Design the rear half of a planet carrier for a joint motor. Zero is the plane where the planets' washers rest; plus points to the rotor.

- Front half: a flat face at -8 mm. Three M3 screws on a 23.3 mm circle, midway between the pins, reach 6.1 mm past it.
- Three pins, 4.01 mm, on a 19.2 mm circle, ending at 3.8 mm. This half must slide off them.
- Planets on the pins: 14.96 mm across.
- Main bearing: 30 mm bore, to 3.4 mm, then a 0.2 mm shim; 410 N.
- Sun bearing: 10 mm outside, from 0 to 4 mm, pressed in; its outer ring is 8.9 mm inside. An 8 mm rotor hub reaches it from behind.
- Ring magnet: 24 × 14 × 1.5 mm, on the rotor side.
- The rotor's underside passes at 6 mm.
- 16.89 N·m across both halves; 1,500 a year.

The two halves must close rigidly round the planets, so three posts grow from this plate and meet the front half. I turn it from 7075-T6, with both bearing seats in one holding. A mill then opens three rooms 15.8 mm wide, which clear the planets by 0.4 mm and leave the posts standing.

Each post has an M3 thread 7 mm deep, so the screw doesn't bottom. At about 2.2 kN each, three screws hold 3 × 2.2 × 0.12 × 11.65 = 9.2 N·m by friction, against the 8.4 N·m that this half carries. That is for torque alone. With the main bearing's 410 N across the joint as well, the worst screw must hold 8,400 / (3 × 11.65) + 410 / 3 = 377 N, and its friction gives 2,200 × 0.12 = 264 N. The halves then slip a little, until the pins back the screws up, and that isn't rigid. So the screws must be class 12.9, tightened to 2.1 N·m: at about 3.5 kN each, friction gives 3,500 × 0.12 = 420 N, and the halves stay put. The pins' holes have 0.02 mm of play, so the carrier comes off by hand.

A 31 mm lip presses on the shim. The sun bearing's seat is 9.99 mm and ends at a bore of 8.8 mm, which stops the outer ring and clears the hub. A 13.9 mm boss centres the ring magnet and ends 0.4 mm below the rotor.

CAD program (build123d, mm):

```python
"""Rear carrier."""

import math
from build123d import *

GRIP = 0.01
MAIN_SLIP = 0.015  # play of the aluminium journals (g6); at 80 C, 11 um of the main bearings' 13 to 28 um of clearance are used
MAGNET_PLAY = 0.1
EDGE, LEAD_IN = 0.2, 0.3  # chamfers
MAIN_BORE, MAIN_D, MAIN_W, MAIN_INNER, MAIN_OUTER = MAIN_BEARING = (30, 37, 4, 32.3, 35.4)  # 6706-2RS
FRONT_BEARINGS = 2  # main bearings side by side on the front half, and one more on this half
JOURNAL_D, SUN_BEARING_D, SUN_BEARING_W, *_ = SUN_BEARING = (5, 10, 4, 6.4, 8.9)  # MR105ZZ
SHIM_T = 0.2
MODULE = 0.4
SUN_TEETH = 12
PLANET_TEETH = 36
PLANETS = 3
FACE_W, FRONT_GAP, REAR_GAP = 6, 0.2, 0.4  # 990 MPa on the sun's flanks at rated torque, 1,710 at stall; the gaps are to the main bearings
PIN_R = MODULE * (SUN_TEETH + PLANET_TEETH) / 2
PIN_D = 4.01
PIN_SLIP = 0.02  # the pins stay in the front half, and the rear carrier slides off them
WASHER_T = 0.5
PLANET_W = 6.9
PLANET_PLAY = 0.1
CARRIER_GAP = PLANET_W + PLANET_PLAY + 2 * WASHER_T
PILOT_L = 1  # the first main bearing stands this far out of the ring gear's body
FRONT_SEAT_L = FRONT_BEARINGS * MAIN_W - PILOT_L
TEETH_FROM = FRONT_SEAT_L + FRONT_GAP
BODY_L = TEETH_FROM + FACE_W + REAR_GAP + MAIN_W
FLANGE_T = 1.8
M3 = 3
M3_DRILL = 2.5
M3_CSK_D = 3.2
SCREW_PCD = 23.3  # the screws that come through the front half
SCREW_ANGLE = 180 / PLANETS  # from a pin
LIP_D, LIP_T, LIP_EDGE = 31, 0.5, 0.3
POST_D, POST_BORE, PLANET_ROOM = 29.6, 16, 15.8
POST_THREAD_L, POST_DRILL_L = 7, 7.8
HUB_ROOM_D = 8.8
RING_MAGNET_BORE = 14
RING_MAGNET_T = 1.5
Z_BODY = FLANGE_T + PILOT_L
Z_MESH = Z_BODY + TEETH_FROM + FACE_W / 2
Z_BODY_END = Z_BODY + BODY_L
Z_CARRIER = Z_MESH + CARRIER_GAP / 2
PLATE_T = Z_BODY_END + SHIM_T - Z_CARRIER
BOSS_D, BOSS_TOP = RING_MAGNET_BORE - MAGNET_PLAY, PLATE_T + LIP_T + RING_MAGNET_T
CARRIER_OUTSIDE = [  # posts, 6706 journal, lip and the ring magnet's seat
    (POST_D / 2 - EDGE, -CARRIER_GAP), (POST_D / 2, EDGE - CARRIER_GAP), (POST_D / 2, 0), ((MAIN_BORE - MAIN_SLIP) / 2, LEAD_IN),
    ((MAIN_BORE - MAIN_SLIP) / 2, PLATE_T), (LIP_D / 2, PLATE_T), (LIP_D / 2, PLATE_T + LIP_T - LIP_EDGE), (LIP_D / 2 - LIP_EDGE, PLATE_T + LIP_T),
    (BOSS_D / 2, PLATE_T + LIP_T), (BOSS_D / 2, BOSS_TOP - LEAD_IN), (BOSS_D / 2 - LEAD_IN, BOSS_TOP)]
CARRIER_INSIDE = [  # MR105 seat behind a lip
    (POST_BORE / 2, -CARRIER_GAP), (POST_BORE / 2, 0), ((SUN_BEARING_D - GRIP) / 2 + LEAD_IN, 0), ((SUN_BEARING_D - GRIP) / 2, LEAD_IN),
    ((SUN_BEARING_D - GRIP) / 2, SUN_BEARING_W), (HUB_ROOM_D / 2, SUN_BEARING_W), (HUB_ROOM_D / 2, BOSS_TOP - LEAD_IN), (HUB_ROOM_D / 2 + LEAD_IN, BOSS_TOP)]


def half_section(outside, inside):
    with BuildSketch(Plane.XZ) as section:
        Polygon(*outside, *reversed(inside), align=None)
    return section.sketch


def tapped_hole(d, drill_d, thread_l, drill_l, csk_d):
    """What a blind tapped hole takes away, from z = 0 upward."""
    point = drill_d / 2 / math.tan(math.radians(59))
    with BuildPart(mode=Mode.PRIVATE) as hole:
        wall = [(csk_d / 2, 0), (d / 2, (csk_d - d) / 2), (d / 2, thread_l), (drill_d / 2, thread_l), (drill_d / 2, drill_l)]
        revolve(half_section(wall, [(0, 0), (0, drill_l + point)]), Axis.Z)
    return hole.part


hole = tapped_hole(M3, M3_DRILL, POST_THREAD_L, POST_DRILL_L, M3_CSK_D)
with BuildPart() as carrier:
    revolve(half_section(CARRIER_OUTSIDE, CARRIER_INSIDE), Axis.Z)
    with BuildSketch():  # the planets' rooms leave three posts
        with PolarLocations(PIN_R + PLANET_ROOM / 2, PLANETS):
            SlotCenterToCenter(PLANET_ROOM, PLANET_ROOM)
    extrude(amount=-CARRIER_GAP, mode=Mode.SUBTRACT)
    with PolarLocations(PIN_R, PLANETS), Locations(Rot(180, 0, 0)):
        CounterSinkHole((PIN_D + PIN_SLIP) / 2, PIN_D / 2 + EDGE, counter_sink_angle=90)
    with Locations((0, 0, -CARRIER_GAP)), PolarLocations(SCREW_PCD / 2, PLANETS, start_angle=SCREW_ANGLE):
        add(hole, mode=Mode.SUBTRACT)

result = carrier.part
```
